Under a sliding roof lid, a ring of four quarter pieces carries a brush that seals on a launch tube's rim. This is the quarter at each side.

Datum: centre of the closed lid, top of its carriage frame; x to the side, z up.
- The piece covers 45° to each side of the x axis and is welded to its neighbours there.
- Above it lies the lid's aluminium skin, which falls evenly from z = 55 at x = 600 to z = 0 at x = 1,145. The piece is welded to it and should stiffen it.
- The rim's rubber seal has its crown at radius 1,003 and z = -78.
- The brush's holder pushes onto a 2 mm edge; the bristles end 45 mm below that edge and should lie 2 mm deep on the seal.
- Rain, snow, frost. 20 a year.

The lower edge follows from the brush: bristles that end at z = -80 and are 45 mm long need an edge at z = -35. The holder fixes the thickness at 2 mm, and the lid's skin asks for a weldable aluminium, so I use 5052.

The piece is a strip cut by laser and rolled to an outer radius of 1,003 mm over 90°, which puts the bristles on the seal's crown. Its length along the curve is about 1,574 mm.

The skin falls toward the side, so the strip cannot have parallel edges. It is about 79 mm high at its ends and 49 mm in the middle. I cut that curved upper edge in the flat, before rolling, so it meets the skin along its whole length for welding. Standing on edge under the thin skin, the strip works as a curved rib. It is coated after welding.

The model, in CadQuery:

```python
"""Lid side skirt. A quarter of the ring that shuts the gap over the rim and stiffens the lid's sides. It is drawn from +x to +y, so the lid's x axis lies at 45 degrees here; the origin and z are the lid's. The ribs under the lid (purlins) cross the ring outside this quarter, so there is no notch in it."""

import cadquery as cq

TUBE_R = 1000
LID_T = 2
LID_FOLDS = [(0, 78), (600, 55), (1145, 0), (1220, 0)]  # across, and the underside's height over the frame
LID_SKIRT_R = TUBE_R + 3
LID_SKIRT_Z = -35
SIDE_SKIRT_FROM = -45

(x0, z0), (x1, z1) = LID_FOLDS[1:3]
over = (
    cq.Workplane("XZ")
    .polyline([(x0, z0 - 0.05), (x1, z1 - 0.05), (x1, 200), (x0, 200)])
    .close()
    .extrude(LID_SKIRT_R + 10, both=True)
    .rotate((0, 0, 0), (0, 0, 1), -SIDE_SKIRT_FROM)
)

skirt = (
    cq.Workplane("XZ")
    .moveTo(LID_SKIRT_R - LID_T, LID_SKIRT_Z)
    .rect(LID_T, 100 - LID_SKIRT_Z, centered=False)
    .revolve(90, (0, 0, 0), (0, 1, 0))
    .cut(over)
)

result = skirt
```
